Light for a vacuum drying chamber comes from a 15 W bulb outside it, through a small sight glass. This part holds the glass on the chamber's back wall and seals it.
- Back wall: 304 stainless steel, 2.5 mm thick, with a hole of 30.2. Its outer face is the datum.
- Stiffeners 20 mm high stand 45 mm either side of the hole's centre.
- Sight glass: 32 mm across, 5 thick, on an FKM O-ring of 24 x 2.5. The ring is to be squeezed by about a quarter, with the glass 0.2 mm off the metal.
- A 1 mm washer lies on the glass, and a threaded sleeve, M36 x 1.5, holds both. The sleeve's collar, 40 across, stops on this part's end; its nose reaches 13.8 mm further in.
- Vacuum inside: the atmosphere presses the glass inward with about 55 N.
- The wall runs at up to 200 °C. The inside is wiped with alcohol.
- Yearly need: 1,000.

Every working feature is round and on one axis, so the port is turned from 304, welded to the wall and passivated. A spigot of 30 x 2.5 centres it in the hole and ends flush with the chamber's inner face.

The depth from end to glass seat sets the seal. It is 20 mm: 13.8 for the sleeve, 1 for the washer, 5 for the glass and 0.2 of gap. With a groove 1.7 deep the ring is left 1.9 high, a squeeze of 0.6 / 2.5 = 24%, however hard the sleeve is tightened.

Vacuum pulls the ring inward, so the groove's inner wall is 24 mm across and supports it. The groove is 3.4 wide, which gives the squeezed rubber room. A 20 mm light opening leaves a 2 mm land inside it.

The outside is 42 mm. That leaves 3 mm of metal round the M36 thread, and a face for the collar. The 34.5 mm core goes 3.5 mm deeper than the thread, which leaves room for its run-out.

CAD program (CadQuery, mm):

```python
"""Lamp port."""

import cadquery as cq

BREAK = 0.5
SEAM = 0.5
WALL = 2.5
LAMP_PORT_D = 42
LAMP_PORT_L = 26
LAMP_SPIGOT = 30
LAMP_BORE = 20
SIGHT_D = 32
SIGHT_SEAT = 6
SIGHT_RING = 24
SIGHT_GROOVE = (3.4, 1.7)
SLEEVE_THREAD = 36
SLEEVE_PITCH = 1.5
LAMP_PORT_TAPPED = 12.5
LAMP_PORT_CORE_L = 16

wide, deep = SIGHT_GROOVE
port = (
    cq.Workplane("XY")
    .circle(LAMP_PORT_D / 2)
    .extrude(LAMP_PORT_L)
    .faces("<Z").workplane()
    .circle(LAMP_SPIGOT / 2)
    .extrude(WALL)
    .faces(">Z").workplane()
    .hole(LAMP_BORE)
    .faces(">Z").workplane()
    .hole(SIGHT_D + SEAM, LAMP_PORT_L - SIGHT_SEAT)
    .faces(">Z").workplane()
    .hole(SLEEVE_THREAD - SLEEVE_PITCH, LAMP_PORT_CORE_L)
    .faces(">Z").workplane()
    .hole(SLEEVE_THREAD, LAMP_PORT_TAPPED)
)

groove = (
    cq.Workplane("XY", origin=(0, 0, SIGHT_SEAT - deep))
    .circle(SIGHT_RING / 2 + wide)
    .circle(SIGHT_RING / 2)
    .extrude(deep)
)
port = port.cut(groove)  # the vacuum draws the O-ring onto its inner wall

port = port.faces(">Z").edges().chamfer(BREAK)
port = port.faces("<Z").edges(cq.selectors.RadiusNthSelector(0)).chamfer(BREAK)

result = port
```
